- Joins a dummy load to a robot's tool flange for running in.
- Datum: the flange's face and axis.
- Flange: 40 mm spigot, free for 6 mm behind the face; four M5 threads, 9 mm deep, on a 31.5 mm circle at 45 degrees.
- The load is a disc, 160 mm across and 2.4 kg with its pad. It has a socket 52.4 mm square and 6 mm deep with 6 mm corners, and one central M10 screw that reaches 16 mm beyond the socket's floor.
- The disc's near face must stay at least 30 mm from the flange, so that the wrist can tilt.
- The disc must not turn on its screw when the last axis starts and stops.
- Swung at full arm speed; dry indoors.
- 400 a year.

The square socket stops the disc from turning, so the block is 52 mm square with 6 mm corners and 0.2 mm of play on each side. It is milled from 6061 bar in two set-ups, one for each end, and painted on its four sides only: the recess has just 0.03 mm of play on the spigot, which a coat of paint would fill. Steel would be slower to mill, and nothing here needs its strength.

The block is 47 mm high. Five of these go over the flange's spigot and six into the socket, so the disc starts 36 mm from the flange. The 40 mm recess centres the block and leaves 1 mm of the free spigot.

Four M5 screws sit at the bottom of deep 9.5 mm counterbores, on 9 mm of metal. An M5 x 16 screw then enters the flange by 7 mm. The M10 thread in the top is 20 mm deep for the 16 mm of screw, with 6 mm of metal between it and the counterbores.

The model, in CadQuery:

```python
"""Coupling block. z = 0 is the end toward the robot, 5 mm behind the flange's face; z points to the load."""

import cadquery as cq

LEAD_IN = 0.4
PITCH = {3: 0.5, 4: 0.7, 5: 0.8, 6: 1, 8: 1.25, 10: 1.5, 12: 1.75, 16: 1.5}
TAP_DRILL = {3: 2.5, 4: 3.3, 5: 4.2, 6: 5, 8: 6.8, 10: 8.5, 12: 10.2, 16: 14.5}
CLEAR = {3: 3.4, 4: 4.5, 5: 5.5, 6: 6.6, 10: 11, 12: 13.5}

TOOL_SPIGOT = 40
TOOL_SCREWS = (31.5 / 2, 45, 360, 4)  # radius, start, sweep, count
BLOCK, BLOCK_PILOT, BLOCK_WEB = (52, 47, 6), 5, 14  # side, height, corner


def drill_depth(m, thread):
    return thread + 2 * PITCH[m]


def seat(d, depth):
    """A bored seat that goes up from z = 0, with its lead-in."""
    return (
        cq.Workplane("XZ")
        .polyline([(0, 0), (d / 2 + LEAD_IN, 0), (d / 2, LEAD_IN), (d / 2, depth), (0, depth)])
        .close()
        .revolve(360, (0, 0, 0), (0, 1, 0))
    )


side, high, corner = BLOCK
block = (
    cq.Workplane("XY")
    .box(side, side, high, centered=(True, True, False))
    .edges("|Z")
    .fillet(corner)
    .cut(seat(TOOL_SPIGOT, BLOCK_PILOT))
)
block = (
    block.faces(">Z")
    .workplane(origin=(0, 0, high))
    .polarArray(*TOOL_SCREWS)
    .cboreHole(CLEAR[5], 9.5, high - BLOCK_WEB)
)
block = (
    block.faces(">Z")
    .workplane(origin=(0, 0, high))
    .cboreHole(TAP_DRILL[10], 10, 20, drill_depth(10, 20))
)

result = block
```
